This is the rotary throttle that sets how hard a brace's hydraulic knee resists bending. Depths are from its top face, which runs on a PTFE washer. A recess 10 mm wide reaches to 4 mm, followed by a 6 mm reamed bore to 46 mm. Oil at up to 27 MPa enters at 18 mm through a 2.5 mm port, with a blind pocket opposite. It must leave at low pressure through an opening from 6.7 to 13.3 mm, and none may pass upward. The bore below the throttle feeds a check valve, so low-pressure oil must also get down to it from that opening at every setting. The throttle goes from shut to fully open in 100°, with fine control in the first part. A floating drive block, 5 × 4.4 × 3 mm, turns it from above with 0.055 N m at most. Seen from above it opens clockwise, and a fixed 2 mm dowel, 4.8 mm off the axis and 45° anticlockwise from the port, must stop it at both ends of travel. 400 a year.

Little torque and much pressure decide the shape. With pressure on one side only, 27 MPa on a 2.5 mm port pushes with 133 N; at a friction of 0.15 and 3 mm radius that takes 0.06 N m, and more as the pressure spreads round the port; the drive has less. Two cross holes, 1.5 and 1.2 mm, therefore carry the pressure through to the other side. A spool that lies against its bore at 27 MPa may still stall until the pressure falls.

The spool is turned from 420 stainless, milled, hardened and ground 0.008 mm under its own bore, since that gap is the seal at the 7 mm land. A notch 0.4 mm wide deepens slowly for fine control. Two opposite 3 mm chutes then open the full way to the 3.5 mm neck and the outlet. They run out at the lower end too, and so always let oil down to the check valve.

A groove at 4.6 mm takes an O-ring on the journal above the outlet. The head has a pocket that lets the drive block float 0.25 mm each way, and an arc whose ends meet the dowel.

CAD program (OpenSCAD, mm):

```openscad
// Flexion spool. Z = 0 is its top face, and Z runs down the bore; in the block the port stands at 180 degrees.

$fn = 96;
eps = 0.01;

VALVE_RANGE = 100;
MOTOR_SEAT = 44;
HEAD_SEAT = 50;
PORT_A = 64;
PLATE_T = 1.5;
SPOOL_WASHER = [3.2, 7, 0.5];
PLATE_SEAT = MOTOR_SEAT + PLATE_T;
SPOOL_D = 6;
SPOOL_HEAD = 10;
SPOOL_NECK = 3.5;
SPOOL_LAND = 7;
SPOOL_TOP = PLATE_SEAT + SPOOL_WASHER[2];
JOURNAL_END = 52.7;
HEAD_PLAY = 0.4;
LAND_PLAY = 0.008;  // each spool is ground to suit its own bore, as measured after the last reaming
HOME_PIN_D = 2;
HOME_R = 4.8;
HOME_PLAY = 0.15;
CHUTE_D = 3;
CHUTE_AT = 2.8;
CHUTE_TURN = 75;
CHUTE_L = 8.5;
BALANCE_HOLES = [[1.5, 180, 0.6], [1.2, 140, -1.2]];  // diameter, turn, and way from the middle of the land toward the tip
METER_W = 0.4;
METER_OFF = 0.4;
METER_TURN = 243;  // the notch's floor is as round as the spool, and lies this far off centre, toward that turn
COUPLER = [5, 4.4];
COUPLER_CORNER = 1;
COUPLER_FLOAT = 0.25;
COUPLER_PLAY = 0.02;
POCKET_DEPTH = 3.3;
SPOOL_GROOVE = [4.6, 0.87, 1.3];  // from z, depth, width

head = SPOOL_HEAD - HEAD_PLAY;
land = SPOOL_D - LAND_PLAY;
length = PORT_A + SPOOL_LAND / 2 - SPOOL_TOP;
seat = HEAD_SEAT - SPOOL_TOP - 0.2;
journal = JOURNAL_END - SPOOL_TOP;

SHUT_TURN = 90 - VALVE_RANGE;  // the shut spool's turn in the block; at the end of its range a chute lies over most of the port, its middle 15 degrees short of the port's
DRIVE_POCKET = [COUPLER[0] + COUPLER_PLAY, COUPLER[1] + 2 * COUPLER_FLOAT];
pin_turn = 135;

// A groove from z in a turned profile.
function grooved(d, z, depth, width, play = 0) =
    [[d - play, z], [d - 2 * depth, z], [d - 2 * depth, z + width], [d - play, z + width]];

function arc(r, from, to, steps = 48) =
    [for (i = [0 : steps]) let (a = from + (to - from) * i / steps) r * [cos(a), sin(a)]];

// A piece turned about Z, from its outside as [diameter, z] from the lower end.
module turned(profile) {
    rotate_extrude()
        polygon(concat(
            [[0, profile[0][1]]],
            [for (p = profile) [p[0] / 2, p[1]]],
            [[0, profile[len(profile) - 1][1]]]
        ));
}

module rounded_rectangle(size, r) {
    offset(r = r)
        square([size[0] - 2 * r, size[1] - 2 * r], center = true);
}

module slot_arc(r, from, to, width) {
    polygon(concat(arc(r + width / 2, from, to), arc(r - width / 2, to, from)));
    for (a = [from, to])
        rotate(a)
            translate([r, 0])
                circle(d = width);
}

module blank() {
    turned(concat(
        [[head - 0.6, 0], [head, 0.3], [head, seat], [land, seat]],
        grooved(SPOOL_D, SPOOL_GROOVE[0], SPOOL_GROOVE[1], SPOOL_GROOVE[2], LAND_PLAY),
        [[land, journal],
         [SPOOL_NECK, journal + 1],
         [SPOOL_NECK, length - SPOOL_LAND - 1],
         [land, length - SPOOL_LAND],
         [land, length - 0.2],
         [land - 0.4, length]]
    ));
}

module balance_holes() {
    for (b = BALANCE_HOLES)
        rotate([0, 0, b[1]])
            translate([SPOOL_D / 2 + 0.1, 0, length - SPOOL_LAND / 2 + b[2]])
                rotate([0, -90, 0])
                    cylinder(d = b[0], h = SPOOL_D + 1);
}

module chutes() {
    for (turn = [CHUTE_TURN, CHUTE_TURN + 180])
        rotate([0, 0, turn])
            translate([CHUTE_AT, 0, length - CHUTE_L])
                cylinder(d = CHUTE_D, h = CHUTE_L + eps);
}

module meter_notch() {
    translate([0, 0, length - SPOOL_LAND / 2])
        linear_extrude(height = METER_W, center = true)
            difference() {
                rotate(CHUTE_TURN)
                    square(SPOOL_D);
                rotate(METER_TURN)
                    translate([METER_OFF, 0])
                        circle(d = SPOOL_D);
            }
}

// pocket for the coupler
module drive_pocket() {
    translate([0, 0, -eps])
        linear_extrude(height = POCKET_DEPTH + eps)
            rounded_rectangle(DRIVE_POCKET, COUPLER_CORNER);
}

// The arc in the head: the dowel's way, seen on the spool, moved in by the play.
module home_arc(pin_turn) {
    translate([0, 0, -eps])
        linear_extrude(height = HEAD_SEAT - SPOOL_TOP + eps)
            slot_arc(HOME_R - HOME_PLAY, pin_turn - SHUT_TURN - VALVE_RANGE, pin_turn - SHUT_TURN, HOME_PIN_D);
}

difference() {
    blank();
    balance_holes();
    chutes();
    meter_notch();
    drive_pocket();
    home_arc(pin_turn);
}
```
